Operators watch the print through the front door of a heated 3D printer, whose steel leaf has a window to be closed from inside. From the machine's middle (left positive) and the bench, the window spans -185 to 206 and 238 to 546, with its lower edge rising to 294 between -38 and -102; M3 screws come through the leaf at (214, 300), (214, 484), (120, 554), (-100, 554), (-193, 484), (-193, 330), (-135, 286), (10, 230) and (150, 230). A stop strip behind the door begins at height 569, and the handle's screw heads at -215. Air inside reaches 70 °C, the room is at 20 °C, a hand may push the middle with 10 N, and 400 doors are built a year.

Amber acrylic lets the operator see in and softens only near 100 °C, above the chamber's 70 °C. It is laser-cut from 4 mm sheet and left flat, so its stepped outline needs no tool.

The pane follows the window and laps the leaf by 16 mm, or about 9 mm along the sloping edge. The screws run along the middle of that lap, with about 6 mm of acrylic outside each hole. Its top edge ends 7 mm below the stop strip.

Heat sets the hole size. Soaked to 70 °C, the pane grows 407 × 0.000058 × 50 = 1.2 mm more than the steel between its left and right screws. Holes of 4.2 mm round M3 screws give 0.6 mm at each end, so the pane can slide; the cool room side keeps the real growth smaller.

A 10 N push bends the cold pane's middle by about 0.014 × 10 × 308² / 18,600 = 0.7 mm; 3 mm sheet would give 2.4 times as much.

The part in build123d (millimetres):

```python
"""Door pane."""

from build123d import *

THICK_PANE = 4
PANE_HOLE = 4.2  # for M3; soaked to 70 °C, the pane grows 1.2 more than the steel
DOOR_PANE = [(222, 238), (222, 546), (206, 562), (-185, 562), (-201, 546), (-201, 294), (-185, 278), (-99, 278), (-33, 222), (206, 222)]
DOOR_SCREWS = [(214, 300), (214, 484), (120, 554), (-100, 554), (-193, 484), (-193, 330), (-135, 286), (10, 230), (150, 230)]
CUT = Mode.SUBTRACT


def holes(points, d):
    """Round holes in a sketch."""
    with Locations(*points):
        Circle(d / 2, mode=CUT)


def outline(points, mode=Mode.ADD):
    """A polygon in a sketch, whichever way round its points run."""
    points = [tuple(point)[:2] for point in points]
    area = sum(a[0] * b[1] - b[0] * a[1] for a, b in zip(points, points[1:] + points[:1]))
    return Polygon(*(points if area > 0 else points[::-1]), align=None, mode=mode)


with BuildPart() as pane:
    with BuildSketch():
        outline(DOOR_PANE)
        holes(DOOR_SCREWS, PANE_HOLE)
    extrude(amount=THICK_PANE)

result = pane.part
```
